In a push-in tube joint, this piece stands between a rubber O-ring and a toothed spring ring. It backs the seal and guides the tube to it. Heights count from the face toward the O-ring.

- The tube, 6.25 to 6.45 mm, passes through; the O-ring must not extrude along it.
- Housing: a 9.15 mm bore up to 0.5 mm, flaring to 9.6 mm at a shoulder at 1.0 mm, then a 10.5 mm bore with a 0.2 mm corner radius. The shoulder sets the depth.
- The spring ring, 10.4 mm across, lies at 3.0 mm. Its teeth lean in to a 5.9 mm circle at 1.8 mm height, and swing out to about 6.7 mm at 1.4 mm.
- A sleeve backs the ring's far side out to 9.3 mm across. Pass the seal's 70 N on opposite that edge, so that the ring is not bent.
- Air at up to 20.6 bar, -18 to 93 °C.
- 400,000 a year, dropped in by hand.

The two housing bores suggest a stepped washer: a 9.05 mm spigot, 1.0 mm long, closes the seal's pocket, and a 10.4 mm body rests on the shoulder. A 0.2 mm chamfer there clears the housing's corner radius.

The bore is 6.6 mm, so the gap round a nominal tube is 0.125 mm a side, too narrow for the O-ring to follow. It stays plain for only 0.3 mm. From there a funnel opens at 27° a side to 9.3 mm at the top. It gives the teeth room to swing out and steers the tube's end to the seal.

The funnel's mouth lies directly opposite the sleeve's edge, so the 70 N crosses the spring ring with almost no lever. A flat land 0.55 mm wide remains outside it.

I turn it from C360 brass, which cuts freely, and tumble it. A boring bar reaches the whole funnel from one side.

The model, in CadQuery:

```python
"""Back-up washer. Its spigot closes the gland; its funnel gives the teeth room and leads the tube to the seal.
Under pressure its funnel's edge bears on the ring opposite the sleeve's backing edge."""

import cadquery as cq

TUBE_BORE = 6.6
RING_D = 10.4
CORNER_R = 0.2
WASHER_L = 3.0
SPIGOT_D, SPIGOT_L, SHOULDER_CHAMFER = 9.05, 1.0, 0.2
FUNNEL_D, WASHER_LAND = 9.3, 0.3  # a cone of 27 degrees a side, its mouth held to +-0.05, and the plain bore behind it

washer = (
    cq.Workplane("XZ")
    .moveTo(TUBE_BORE / 2, 0)
    .lineTo(SPIGOT_D / 2, 0)
    .lineTo(SPIGOT_D / 2, SPIGOT_L - CORNER_R)
    .tangentArcPoint((SPIGOT_D / 2 + CORNER_R, SPIGOT_L), relative=False)
    .lineTo(RING_D / 2 - SHOULDER_CHAMFER, SPIGOT_L)
    .lineTo(RING_D / 2, SPIGOT_L + SHOULDER_CHAMFER)
    .lineTo(RING_D / 2, WASHER_L)
    .lineTo(FUNNEL_D / 2, WASHER_L)
    .lineTo(TUBE_BORE / 2, WASHER_LAND)
    .close()
    .revolve(360, (0, 0, 0), (0, 1, 0))
)

result = washer
```
